At the tail of a towing AGV, a roller on each side must touch the cart's side beam before the body does, and roll along it. The roller's axis is vertical, 9 mm inside the body's outer face and 29 mm from the beam. It turns on a 6201 bearing (12 × 32 × 10 mm) that sits 10 to 20 mm above the tail plate, clamped on its inner ring by a 16 mm washer, 1.6 mm thick, on top. A sheet 3 mm high lies on the plate under part of the roller. The beam can push with up to 400 N, enough to slide the rear wheels sideways. With two on each vehicle, that makes 600 a year.

The beam bears on the rim all day, so the roller is turned from C45 bar and chromed, with the bearing seat masked. Seat and rim are cut in one chucking, which keeps them concentric.

At 50 mm diameter it stands 16 mm out from the body and leaves 4 mm to the beam. The ring round the bearing is 9 mm thick, stiff enough that 400 N doesn't squeeze the bearing.

The seat is bored 31.985 mm for a light press fit, because the outer ring turns. A 2 mm shoulder at the top stops that ring; its 28 mm bore clears the clamped washer. The roller is 14 mm high and starts 8 mm above the plate, 5 mm over the sheet. Its outer edges have 1 mm chamfers, so they don't dig into the beam.

The part in OpenSCAD (millimetres):

```openscad
// Guide roller, about its axis; z = 0 is its underside, 8 mm above the tail plate.

$fn = 96;

ROLLER_D = 50;
ROLLER_H = 14;

ROLLER_BEARING = [12, 32, 10];  // 6201
SEAT_GRIP = 0.015;  // the grip of an M7 seat on a turning outer ring
ROLLER_BORE = ROLLER_BEARING[1] - SEAT_GRIP;
ROLLER_OUTLINE = [
    [32.6, 0],
    [ROLLER_D - 2, 0],
    [ROLLER_D, 1],
    [ROLLER_D, ROLLER_H - 1],
    [ROLLER_D - 2, ROLLER_H],
    [28, ROLLER_H],
    [28, ROLLER_H - 2],
    [ROLLER_BORE, ROLLER_H - 2],
    [ROLLER_BORE, 0.3]
];

// A round piece, from the (diameter, z) corners of its half section.
module turned(outline) {
    rotate_extrude()
        polygon([for (p = outline) [p[0] / 2, p[1]]]);
}

turned(ROLLER_OUTLINE);
```
